- Fixed part of the over-centre latch that pulls a freezer's lid on to its gasket.
- Datum: the cabinet's front face and top rim, on the latch's centreline.
- Two M4 screws hold it, 23 mm below the rim and 4.5 mm to each side.
- The lever turns on two 4 mm rivets, 10 mm in front and 5 mm above. Its cheeks pass outside the base and are 31 mm apart inside.
- With the latch shut, the hook's pin crosses the whole width 9.4 mm in front and 4 mm below, in 6 mm spacers.
- A padlock eye, 27 mm wide and 2.5 mm thick, is fixed to it from 11 to 13.5 mm below.
- A slit 1.2 mm wide in the wall's top fold needs covering. It runs 3 mm down the face and 24 mm back over the rim, and is sealed before the wall is foamed.
- The lid's edge is 18 mm above the rim.
- A 250 N pull on the locked lid's handle puts 262 N upward on the rivets.
- Wiped with 70% ethanol. 400 a year.

A U of 1.5 mm S235, laser cut and folded twice, gives a web for the screws and two cheeks for the rivets. It is tumbled, and painted black once the eye is welded in.

- **Width:** 30 mm outside, so the lever's cheeks clear it by 0.5 mm a side. Inside, the 27 mm eye fits between the cheeks.
- **Web:** it reaches from 31 mm below the rim to 7 mm above, and so covers the slit in the face. On top of the rim the slit stays uncovered, shut by its sealant alone. That misses the need: before the base is screwed on, a strip of aluminium foil tape must go over the slit, from the face back 20 mm to the chest's plastic frame, which covers the last 4 mm.
- **Notch:** between rivet and eye the cheeks are only 5.8 mm deep. The spacers come within 6.4 mm of the wall, so 0.6 mm stays free and the hook's pin can pass dead centre.
- **Strength at the notch:** one cheek alone, without the web's help, would see 131 x 7.1 / 8.4 = 111 MPa in bending and 131 / 8.7 = 15 MPa in tension. S235 yields at 235.
- **Lower cheeks:** 13 mm deep, to give the eye a long weld.

The ears end 9.5 mm above the rim, 8.5 mm below the lid.

The model, in OpenSCAD:

```openscad
// Latch base.

$fn = 96;

LATCH_T = 1.5;
LATCH_W = 30;
LATCH_PIVOT = [-10, 5];  // y, z
RIVET_HOLE = 4.2;
LATCH_HOLES = [[-4.5, -23], [4.5, -23]];  // x, z
CLEAR = 4.5;  // clearance hole for M4
eps = 0.01;

function unit(v) = v / norm(v);

// The arc of radius r that rounds the corner b between a and c.
function arc(a, b, c, r) =
    let (
        u = unit(a - b),
        v = unit(c - b),
        half = acos(u * v) / 2,
        centre = b + unit(u + v) * r / sin(half),
        first = b + u * r / tan(half) - centre,
        start = atan2(first[1], first[0]),
        sweep = (180 - 2 * half) * sign(u[1] * v[0] - u[0] * v[1]),
        n = ceil($fn * abs(sweep) / 360)
    )
    [for (i = [0:n]) centre + r * [cos(start + sweep * i / n), sin(start + sweep * i / n)]];

// A polygon; a third number rounds that corner.
module outline(points) {
    n = len(points);
    xy = [for (q = points) [q[0], q[1]]];
    polygon([
        for (i = [0:n - 1])
            each len(points[i]) == 3
                ? arc(xy[(i + n - 1) % n], xy[i], xy[(i + 1) % n], points[i][2])
                : [xy[i]]
    ]);
}

// A U in plan, its web at y = back, with cheeks cut to the outline `side`.
module u_plate(w, back, front, t, side) {
    x = w / 2;
    intersection() {
        translate([0, 0, -50])
            linear_extrude(100)
                outline([
                    [-x, front], [-x, back, 2 * t], [x, back, 2 * t], [x, front],
                    [x - t, front], [x - t, back - t, t], [t - x, back - t, t], [t - x, front]
                ]);
        rotate([90, 0, 90])
            linear_extrude(2 * w, center = true)
                outline(side);
    }
}

y = LATCH_PIVOT[0];
z = LATCH_PIVOT[1];
side = [
    [0, -31], [0, z + 2], [y + 4, z + 2],
    [y + 2.5, z + 4.5, 3], [y - 4.5, z + 4.5, 4.4], [y - 4.5, z - 4.5, 4.4],
    [-5.8, z - 4.5, 1], [-5.8, -8.5, 1], [-13, -8.5, 1], [-13, -31, 2]
];

difference() {
    u_plate(LATCH_W, 0, -20, LATCH_T, side);

    translate([0, y, z])
        rotate([0, 90, 0])
            cylinder(d = RIVET_HOLE, h = 2 * LATCH_W, center = true);

    for (spot = LATCH_HOLES)
        translate([spot[0], eps, spot[1]])
            rotate([90, 0, 0])
                cylinder(d = CLEAR, h = LATCH_T + 2 * eps);
}
```
